Loose, damp bait sits in a rectangular well over two drop doors. Along each side wall the door's hinge leaves a ledge where bait would lodge. Cover it so that the bait slides past.

Sizes in mm; y from the well's middle, z from the boat's keel.
- The well is ABS, 238 long inside, with its side wall at y 106 and upright corners of radius 5.
- The hinge axis is at y 91, z 154. Round it, at both ends, stand bush flanges 19 across.
- The shut door's upper face is at z 158, and it swings downward. No gap may pass a 2 mm pellet.
- This bait needs a slope of at least 45 degrees.
- About 5 N of bait rests on each hood.

Two per boat, 300 a year.

A flat strip leaning from the wall over the hinge does the whole job, so it is cut by laser from 2 mm ABS and bonded to the wall. Nothing needs bending.

I set the slope at 50 degrees, a little steeper than the bait needs. The underside then rests just over the 19 mm flanges. From the wall down past them to about 1 mm above the door is 36 mm along the slope, and that is the strip's width.

The length is 237 mm, which leaves 0.5 mm at each end.

The upper corners must pass the well's rounded corners. Cut at 50 degrees, a 5 mm radius stretches to 5 / cos 50 = 7.8 mm, so the strip's corners have a radius of 8 mm. The lower corners stay square to keep the ends closed.

The part in build123d (millimetres):

```python
"""Hinge hood. Its upper edge, which meets the well's wall, lies on the x axis; the corners clear the well's."""

import math
from build123d import *

WELL, WELL_R = (238, 212), 5
HOOD_W, HOOD_T, HOOD_SLOPE, HOOD_PLAY = 36, 2, 50, 0.5  # it sheds the bait past the hinge

with BuildPart() as hood:
    with BuildSketch() as strip:
        Rectangle(WELL[0] - 2 * HOOD_PLAY, HOOD_W, align=(Align.CENTER, Align.MAX))
        fillet(strip.vertices().group_by(Axis.Y)[-1], math.ceil(WELL_R / math.cos(math.radians(HOOD_SLOPE))))
    extrude(amount=HOOD_T)

result = hood.part
```
